The rotor of a ceiling fan, with its blades, hangs from this part, which rests on a ball bearing round a fixed shaft. Datum: the upper end of the rotor's steel ring, z up.

- Steel ring: 150 mm outside, 144 mm bore. The part centres it.
- Bearing: 35 mm outside, its outer ring from z = 3 to 14. The part is put on from above, and no force may pass through the balls in assembly.
- Four M4 screws parallel to the axis, at 68.5 mm radius, 90° apart, carry the rotor from the part's top.
- Below: magnets up to z = -7 from radius 66 mm outwards; fixed windings and their leads up to about z = -1 within radius 62 mm.
- Above: a fixed hub at z = 23.4. A fixed 21.3 mm spacer passes through the centre.
- Fixed housing round it: 163.8 mm bore.
- Load 260 N downwards; 220 rpm, both ways.
- 50,000 a year.

Bearing seat and ring must run true to each other, but the rest is only a shell. So the part is die-cast in A380 aluminium, and just the seat and the centring spigot are turned, together.

The seat is 35.01 mm, a sliding fit, so nothing is pressed over the balls. The spigot is 143.9 mm across and 5 mm long, with 0.05 mm a side in the ring, and ends 2 mm above the magnets. Both have 0.8 mm lead-ins.

The web is 3 mm thick. A 42 mm boss rises 8 mm above it to house the bearing. Its 3 mm lip rests on the outer ring: 260 N over π x 35 x 3 mm is 0.8 MPa in shear. The lip's 27 mm bore clears the spacer by 2.85 mm.

Four small bosses guide the screws through 4.5 mm holes. They join the rim, so they stay outside the windings. Walls have draft, and the inner corners are rounded by 1.5 mm.

The part in CadQuery (millimetres):

```python
"""Upper cover, drawn upside down: z = 0 is the web's upper face, 9 mm above the steel ring's upper end, and z runs downwards."""

from math import radians, tan
import cadquery as cq

MOTOR_D = 150
RING_BORE = 144
TIE_R = 68.5
TIES = 4
WEB, RIM_H, RIM_T, SPIGOT_H, SPIGOT_D = 3, 9, 5, 5, RING_BORE - 0.1
BOSS_D, BOSS_H, LIP_D = 42, 8, 27
CAST_DRAFT = 3
CAST_R = 1.5
CAST_STOCK = 0.4
LEAD_IN = 0.8
BEARING_D = 35
COVER_SEAT = BEARING_D + 0.01  # H7: the cover slides on; a spring under the rotor's lower bearing loads the outer rings of both bearings
POCKET = WEB - BOSS_H
CLEAR = {3: 3.4, 4: 4.5, 5: 5.5}


def slope(angle):
    return tan(radians(angle))


def at_height(z):
    """Selects what has its centre at height z."""
    return cq.selectors.BoxSelector((-MOTOR_D, -MOTOR_D, z - 0.1), (MOTOR_D, MOTOR_D, z + 0.1))


def cover_outside():
    """The end cover's outer line (r, z), from the top of its bearing boss to the parting."""
    s, parting = slope(CAST_DRAFT / 2), RIM_H + CAST_STOCK
    return [(BOSS_D / 2 - s * BOSS_H, -BOSS_H), (BOSS_D / 2, 0), (MOTOR_D / 2 - s * parting, 0), (MOTOR_D / 2, parting)]


def cover_casting():
    """An end cover as die-cast, its outer face at z = 0."""
    s, top = slope(CAST_DRAFT), RIM_H + SPIGOT_H
    spigot, wall = RING_BORE / 2 + CAST_STOCK, MOTOR_D / 2 - RIM_T
    seat, lip = BEARING_D / 2 - CAST_STOCK, LIP_D / 2 - CAST_STOCK
    section = [
        *cover_outside(), (spigot + s * SPIGOT_H, RIM_H + CAST_STOCK), (spigot, top), (wall, top),
        (wall - s * (top - WEB), WEB), (BOSS_D / 2 + s * (BOSS_H - WEB), WEB), (BOSS_D / 2, BOSS_H), (seat, BOSS_H),
        (seat - s * BOSS_H, POCKET + CAST_STOCK), (lip, POCKET + CAST_STOCK), (lip - s * WEB, -BOSS_H),
    ]
    cover = (
        cq.Workplane("XZ")
        .polyline(section).close()
        .revolve(360, (0, 0, 0), (0, 1, 0))
        .edges(at_height(0)).fillet(CAST_R)
    )
    boss = cq.Solid.makeCone(4 + s * top, 4, top - WEB / 2)
    bosses = (
        cq.Workplane("XY", origin=(0, 0, WEB / 2))
        .polarArray(TIE_R, 0, 360, TIES)
        .eachpoint(lambda loc: boss.moved(loc), True)
    )
    return cover.union(bosses).faces("|Z").faces(at_height(WEB)).edges().fillet(CAST_R)


seat, spigot, top = COVER_SEAT / 2, SPIGOT_D / 2, RIM_H + SPIGOT_H
machined = (
    cq.Workplane("XZ")
    .polyline([(0, POCKET), (seat, POCKET), (seat, BOSS_H - LEAD_IN), (seat + LEAD_IN, BOSS_H), (0, BOSS_H)]).close()
    .polyline([(spigot, RIM_H), (MOTOR_D, RIM_H), (MOTOR_D, top), (spigot - LEAD_IN, top), (spigot, top - LEAD_IN)]).close()
    .revolve(360, (0, 0, 0), (0, 1, 0))
)

result = (
    cover_casting()
    .cut(machined)
    .copyWorkplane(cq.Workplane("XY", origin=(0, 0, top)))
    .pushPoints([(0, 0)])
    .hole(LIP_D)
    .copyWorkplane(cq.Workplane("XY", origin=(0, 0, top)))
    .polarArray(TIE_R, 0, 360, TIES)
    .hole(CLEAR[4])
)
```
